- A lathe's sliding door runs in a folded steel sill that also catches coolant dripping off the door. This part closes the sill's left end.
- Sill channel, from its inner floor: 56 mm wide inside, rear leg 68 mm high, front leg higher with a lip turned inward at 84 mm. The inside bends at the floor have a 4 mm radius.
- The door's guide shoes reach under that lip, so the door can only be slid in from this end. The end is closed afterwards.
- Two drain spouts start 5.5 mm above the floor, so coolant always stands in the channel.
- With the door fully open, its edge stops 44 mm from the sill's end and hangs lower than the rear leg.
- No load but splashing coolant and fine chips.
- One per machine, 1,200 machines a year.

A welded end plate would lock the door out, because its shoes must enter here endwise. The end is therefore a separate plug, glued in once the door is in place.

I have it cut by water jet from 12 mm polyurethane sheet; a laser would char the edges that are glued, and give off poisonous fumes. Rubber gives where the folded channel comes out narrow, and a steel plate would jam. Where it comes out wide, the plug leaves a gap too, so the adhesive must be a gap-filling elastic one, laid without a break on the floor and both legs. Polyurethane stands coolant. The outline is the channel's own section, 56 by 68 mm. Its lower corners have the 4 mm radius of the bends, so the standing coolant finds no opening there.

The plug is as high as the rear leg. Going higher would gain nothing, since coolant at that level already runs over the leg.

The 12 mm thickness gives the adhesive a band of that width on the floor and both legs. With the plug flush with the sill's end, 44 - 12 = 32 mm stays free to the open door.

CAD program (FreeCAD, mm):

```python
"""Sill plug. Shuts the end at which the door goes in.

Drawn in the machine's coordinates: the sill's left end is at x = -722, its inner floor at z = 602, and its front is toward -y.
"""

import FreeCAD as App
import Part
from FreeCAD import Vector

SHEET = 2
WIDE_BEND = 4  # inside radius of the sill's bends
SILL_FRONT = -60
SILL_Z = (600, 688)
SILL_BACK = 670  # the rear leg is lower than the front, so that it clears the punch
SILL_START = -722

plug = Part.makeBox(
    12,
    -SHEET - (SILL_FRONT + SHEET),
    SILL_BACK - (SILL_Z[0] + SHEET),
    Vector(SILL_START, SILL_FRONT + SHEET, SILL_Z[0] + SHEET),
)
long_edges = [e for e in plug.Edges if e.BoundBox.XLength > 1]
result = plug.makeFillet(WIDE_BEND, long_edges)
Part.show(result)
```
